An operator steers a lifting manipulator by two upright grips behind its mast. This part forms both grips and joins them at the top. Positions are from the mast's axis.

- Grips: 420 mm behind, 189 to each side, running 600 mm down from the top. Foam sleeves fit a 22 mm bar and are 555 long.
- Two upright posts are welded under it, 336.6 behind and 117.7 to each side.
- A strut from the mast meets it 310 behind, on the centre line.
- Each lower end is tied to its post by an M6 screw from below.
- Load: 150 N in any direction on a grip.
- No joints or edges where hands slide. 60 a year.

One continuous tube gives the hand no seam, so I bend the whole bow from 22 x 2 mm S235 tube, which bends and welds easily. The foam sleeves fix the diameter. A leg held at both ends and pushed in the middle sees 150 N x 0.6 m / 4 = 22.5 Nm, about 39 MPa.

The path follows the points to be joined: up one grip, in along the line of the post, across at the strut, and back down. That makes four bends, all on a 45 mm radius so that one former does them. At least 79 mm stays straight between neighbouring bends for the clamp.

The posts also land on these straights, a few millimetres clear of the bend, so a plain round cope fits them. The open lower ends take weld-in M6 nuts.

The model, in FreeCAD:

```python
"""Handle bow."""

import FreeCAD as App
import Part
from FreeCAD import Vector
import math

HANDLE_D = 22
HANDLE_WALL = 2
HANDLE_BEND = 45
HANDLE_L = 600
HANDLE_CORNER = (-310, 95)
GRIP_AT = (-420, 189)


def fillet_polyline(points, radius):
    edges = []
    start = points[0]
    for before, corner, after in zip(points, points[1:], points[2:]):
        u = (before - corner).normalize()
        v = (after - corner).normalize()
        half = u.getAngle(v) / 2
        setback = radius / math.tan(half)
        bisector = (u + v).normalize()
        a = corner + u * setback
        mid = corner + bisector * (radius / math.sin(half) - radius)
        b = corner + v * setback
        edges.append(Part.LineSegment(start, a).toShape())
        edges.append(Part.Arc(a, mid, b).toShape())
        start = b
    edges.append(Part.LineSegment(start, points[-1]).toShape())
    return Part.Wire(edges)


def sweep_circle(path, center, r):
    profile = Part.Wire(Part.makeCircle(r, center))
    return path.makePipeShell([profile], True, False)


(cx, cy), (gx, gy) = HANDLE_CORNER, GRIP_AT
path = fillet_polyline(
    [
        Vector(gx, gy, -HANDLE_L),
        Vector(gx, gy, 0),
        Vector(cx, cy, 0),
        Vector(cx, -cy, 0),
        Vector(gx, -gy, 0),
        Vector(gx, -gy, -HANDLE_L),
    ],
    HANDLE_BEND,
)
foot = Vector(gx, gy, -HANDLE_L)
outer = sweep_circle(path, foot, HANDLE_D / 2)
inner = sweep_circle(path, foot, HANDLE_D / 2 - HANDLE_WALL)

result = outer.cut(inner)
Part.show(result)
```
